A small plastic roller holds a wet cable down on its measuring wheel. It turns beside a sprung arm, and needs an axle, 200 a year.
- Roller: 5.2 mm bore, 14.8 mm long over its spacer collar, 16 mm outside diameter.
- Arm: aluminium, 9 mm wide, with a 5.00 mm through hole. The arm's far side passes 0.5 mm from a fixed cheek, so nothing may stand out there.
- The roller must spin freely and can't be allowed to wander off.
- A kink in the cable can knock it with 100 N at the middle of its 14 mm tread.
- No lubrication; water and grit.

With one end in the arm and the other free, the axle is a headed pin. Its head, 8 mm across and 2 mm thick, keeps the roller on, and it presses into the arm, so no nut or clip can work loose.

One diameter serves both ends: 5.025 mm is 0.5 % over the arm's hole, and still leaves 0.175 mm in the roller's bore. The free length is 15.2 mm, which gives the roller 0.4 mm of end play. The pressed length is 8.5 mm, so the tip stays 0.5 mm inside the arm. The straight shank has no shoulder to stop it there, and 0.4 mm deeper it would clamp the roller: press it in with the arm flat on a block, whose 4 mm stud stands 0.5 mm up into the hole and stops the tip. A 0.4 mm chamfer starts it.

A knock of 100 N acts 8 mm from the arm: 0.8 N m, or 64 MPa in the pin. Stainless 303 bears that easily and won't rust in the plastic bore. The pin is turned from bar and ground, since the press fit and the roller both depend on its size.

The part in CadQuery (millimetres):

```python
"""Roller pin."""

import cadquery as cq

PRESS_ARM = (9, 10)


def pressed_d(hole_d):
    """0.5 % over its reamed hole, for a ground pin."""
    return round(1.005 * hole_d, 3)


free = 15.2
pressed = PRESS_ARM[0] - 0.5
d = 5

r, head = pressed_d(d) / 2, d / 2 + 1.5
pin = (
    cq.Workplane("XY")
    .circle(head)
    .extrude(-2)
    .faces("<Z")
    .edges()
    .chamfer(0.4)
    .faces(">Z")
    .workplane()
    .circle(r)
    .extrude(free + pressed)
    .faces(">Z")
    .edges()
    .chamfer(0.4)
)

result = pin
```
